The feed beams of a taphole drill are steel channels, held down by M12 × 55 screws that come up through a 31.8 mm seat and the channel's 7.9 mm lower flange. The flange is too thin for a full thread, and no spanner reaches inside, so each screw needs something to bite in. From the screw's axis, the channel's web lies 11.6 mm to one side and the flange's edge 12.2 mm to the other. Cross plates pass 21 mm above the flange. Each screw is tightened to about 40 kN and must hold that under hard vibration. Eighty places a year need one.

The piece is a nut that cannot turn and cannot fall out. I cut it by laser from 12.7 mm S355 plate, tap it M12 and weld it to the flange.

At 12.7 mm the thread is slightly longer than the screw's diameter, enough for the screw's full preload. The flange alone would give only two thirds of a diameter. Seat, flange and pad add up to 52.4 mm, so the 55 mm screw fills the thread and stands out by less than 3 mm. The top stays 8 mm below the cross plates.

The pad is 23.1 mm wide and centred on the screw. One side therefore lies against the channel's web, which places it for welding and takes the tightening torque. The other side stops just short of the flange's edge. At 40 mm long, it gives enough edge for a weld beyond the hole. Corners have a 2 mm radius.

The part in OpenSCAD (millimetres):

```openscad
// Beam pad.

$fn = 96;

T8 = 7.94;
T13 = 12.7;
BEAM_W = 175;
BEAM_BOLT_X = 68;
BEAM_IN = BEAM_W / 2 - T8;

eps = 0.01;

module oblong(x0, x1, y0, y1, radius) {
    translate([x0 + radius, y0 + radius])
        offset(r = radius)
            square([x1 - x0 - 2 * radius, y1 - y0 - 2 * radius]);
}

module beam_pad() {
    difference() {
        linear_extrude(height = T13)
            oblong(BEAM_BOLT_X - BEAM_IN, BEAM_IN - BEAM_BOLT_X, -20, 20, 2);
        translate([0, 0, -eps])
            cylinder(r = 6, h = T13 + 2 * eps);
    }
}

beam_pad();
```
